- Links the knee joint to the drive block on each side of a child's leg exerciser, and lets a length-setting rod slide through it.
- Distances run from the knee toward the foot, along the part's axis.
- Knee joint: a plastic socket bored 20.1 mm, from 28 to 68 mm. Drive block: a socket bored 20.1 mm, from 96 to 134 mm.
- M2.5 countersunk screws enter both sockets from both sides, at 39 and 112 mm.
- The sliding rod is 14 mm thick and is guided only by the drive block, in a bore of 14.2 mm from 134 to 168 mm; it must not touch the tube.
- A stainless lug, 24 mm long and 4 mm thick, hangs below at 82 mm. Its pivot, 24 mm under the axis, brings in 225 N.
- Bending in the vertical plane: up to 26 N m at the drive block, when the knee meets its stop.
- Visible, wiped with disinfectant. 600 a year are needed.

Sockets and sliding rod leave a ring between 14 and 20 mm. Stock stainless tube of 20 x 2 mm fits it: the bore is 16 mm, so the rod has 1 mm all round while it is central. It needs most of that: with 0.2 mm of play in a guide 34 mm long, the rod can tilt until it is 0.1 + 106 x 0.2 / 34 = 0.7 mm off centre at the tube's knee end. A 2.5 mm wall would leave it 0.5 mm, and it would rub.

The tube is sawn to 106 mm, which seats it fully in both sockets. The lug is the same stainless steel, so it can be welded on in the 28 mm that stay open between them, and both are polished together.

M2.5 threads are tapped straight into the wall; no nuts are needed inside, where the rod slides. The screws are 4 mm long and end 0.5 mm short of the bore, so they hold by 1.5 mm, or three turns. Screws of 5 mm would stand 0.5 mm into the bore and could touch the tilted rod. The holes lie on the tube's sides, at the neutral plane of the vertical bending, so they hardly weaken it. Bending stress is 26,000 / 464 = 56 MPa.

The model, in FreeCAD, which doesn't include the screws:

```python
"""Calf tube. The knee is at x = 0, and the foot lies toward -x."""

import FreeCAD as App
import Part
from FreeCAD import Vector

BIG_TUBE = 20
CALF_WALL = 2  # leaves the rod 1 all round, as it can tilt 0.7 off centre
CALF_TUBE, CALF_SCREWS = (28, 134), (39, 112)  # the screws are 4 long, to stay out of the bore
SLEEVE_SCREW = 2.5
X = Vector(1, 0, 0)
Y = Vector(0, 1, 0)


def straight_tube(d, wall, start, end):
    base = Vector(start, 0, 0)
    outer = Part.makeCylinder(d / 2, end - start, base, X)
    bore = Part.makeCylinder(d / 2 - wall, end - start, base, X)
    return outer.cut(bore)


def across(shape, d, length, *places):
    """A hole right through, to both sides of its place."""
    holes = [Part.makeCylinder(d / 2, length, place - Y * (length / 2), Y) for place in places]
    return shape.cut(holes)


tube = straight_tube(BIG_TUBE, CALF_WALL, -CALF_TUBE[1], -CALF_TUBE[0])
tube = across(tube, SLEEVE_SCREW, BIG_TUBE + 2, *[Vector(-u, 0, 0) for u in CALF_SCREWS])

result = tube
Part.show(result)
```
